- Holds a raised socket column on the rim of its fixed sleeve; a thumb pushes it in for lowering.
- Datum: the column's axis and the rim, column raised.
- Sleeve: inner edge of the rim at radius 47.6 mm, bore 46.3 mm. Its lower edge, radius 47.5 mm, must push the catch in as the column rises.
- Foot: a slot 30.5 x 13.5 mm, its middle 18.5 mm below the rim, roofed from 33.8 mm before the axis. A cross wall stands 13.4 to 10.8 mm before the axis, open at both sides and with a 6.5 mm hole. Behind it lie two tracks, their tops 24.7 mm below the rim, 12 to 15.5 mm off the middle and 14 to 27 mm behind the axis.
- Spring: 8.4 mm across, 14.1 mm long as fitted, against the wall. A screw and a 9 mm washer behind the wall are the outer stop.
- Travel 6 mm; thumb force up to 20 N, about 8 mm above the rim.
- Load: 108 N down.
- 30,000 a year.

It slides dry under load, so it is moulded in acetal. The tab is 30 mm wide and reaches a radius of 51 mm, 3.4 mm over the rim. Pressed in by 6 mm it clears the bore by about 1 mm. Above its flat underside the front leans back to about 45.5 mm, so the sleeve's lower edge slides on to it and cams it in.

The thumb pushes some 27 mm above the slide's middle. The slider's body alone would guide over 14 mm and jam at a friction of about 0.27. Two runners pass the wall and lengthen the guide to 54 mm.

Under 108 N the catch is a lever over the roof's front edge, 15.5 mm from the rim's contact. The runners' ends take 108 x 15.5 / 54 = 31 N, about 10 MPa where they leave the body.

A central stem carries the spring and takes the stop screw. Tab and body are cored to walls of about 2 mm, and the mould parts at the back of the tab.

CAD program (CadQuery, mm):

```python
"""Catch. The tab's flat underside sits on the rim; its leaning face is the lead-in at the sleeve's lower end."""

from math import radians, tan
import cadquery as cq

DRAFT = 0.6
WALL = 2
PILOT = 2.3
CATCH_X, CATCH_R, CATCH_BACK, TAB_R, TAB_H, TAB_CORNER = 15, 45.7, -40, 51, 15.5, 8
CATCH_TRAVEL, SLIDER_Z, SLIDER_H, POCKET_END = 6, -18.5, 13, -13.4
WEB_Y, STEM_D, STEM_END = -27.5, 6, -10.8
RUNNER_X, RUNNER_END, RUNNER_H = 12.9, 20, 6  # two runners make the catch's guide twice as long as the thumb is above it

BACK = cq.Plane(origin=(0, 0, 0), xDir=(-1, 0, 0), normal=(0, 1, 0))  # sketches across the column, levels along y


def span(x0, x1, y0, y1):
    return cq.Sketch().push([((x0 + x1) / 2, (y0 + y1) / 2)]).rect(abs(x1 - x0), abs(y1 - y0)).reset()


def prism(points, half=70):
    """An outline drawn through the whole piece."""
    return cq.Workplane("YZ").polyline(points).close().extrude(half, both=True)


def drafted(sketch, start, end):
    """A sketch carried from one level to another, narrowing by the draft."""
    return cq.Workplane(BACK).workplane(offset=start).placeSketch(sketch).extrude(end - start, taper=DRAFT)


def pin(d, start, end):
    """A drafted boss or core pin, d across at its start."""
    way = cq.Vector(0, 1 if end > start else -1, 0)
    length = abs(end - start)
    return cq.Workplane(
        obj=cq.Solid.makeCone(d / 2, d / 2 - length * tan(radians(DRAFT)), length, cq.Vector(0, start, SLIDER_Z), way)
    )


def turned(points):
    return cq.Workplane("XZ").polyline(points).close().revolve(360, (0, 0, 0), (0, 1, 0))


low = SLIDER_Z - SLIDER_H / 2


def front(t):
    return turned([
        (0, low - 1),
        (CATCH_R - t, low - 1),
        (CATCH_R - t, t),
        (TAB_R - t, t),
        (TAB_R - t, t + 1.5),
        (CATCH_R - 0.4 - t, TAB_H + 0.5),
        (0, TAB_H + 0.5),
    ])


tab = span(-CATCH_X, CATCH_X, low, TAB_H).vertices(">Y").fillet(TAB_CORNER).reset()
tab_core = (
    span(WALL - CATCH_X, CATCH_X - WALL, low + SLIDER_H, TAB_H - WALL)
    .vertices(">Y").fillet(TAB_CORNER - WALL).reset()
)
room = span(0.5 - RUNNER_X, RUNNER_X - 0.5, low + 1.8, low + SLIDER_H - 1.8)

catch = (
    drafted(tab, CATCH_BACK, -TAB_R - 1).intersect(front(0))
    .cut(drafted(tab_core, CATCH_BACK, -TAB_R).intersect(front(2.2)))
    .union(drafted(span(-CATCH_X, CATCH_X, low, low + SLIDER_H), CATCH_BACK, RUNNER_END))  # slider
    .cut(drafted(span(-RUNNER_X, RUNNER_X, low - 1, 0), RUNNER_END, POCKET_END - CATCH_TRAVEL))  # leaves two runners, and the inner stop
    .cut(prism([(STEM_END, low + SLIDER_H), (RUNNER_END, low + RUNNER_H), (RUNNER_END, low + SLIDER_H)]))
    .cut(drafted(room, -CATCH_R - 1, WEB_Y - WALL))
    .cut(drafted(room, POCKET_END - CATCH_TRAVEL, WEB_Y))
    .union(pin(STEM_D + 0.3, WEB_Y, STEM_END))
    .cut(pin(PILOT + 0.1, STEM_END, STEM_END - 9.5))
    .cut(pin(2.8, WEB_Y - WALL, WEB_Y + 5))
)

result = catch
```
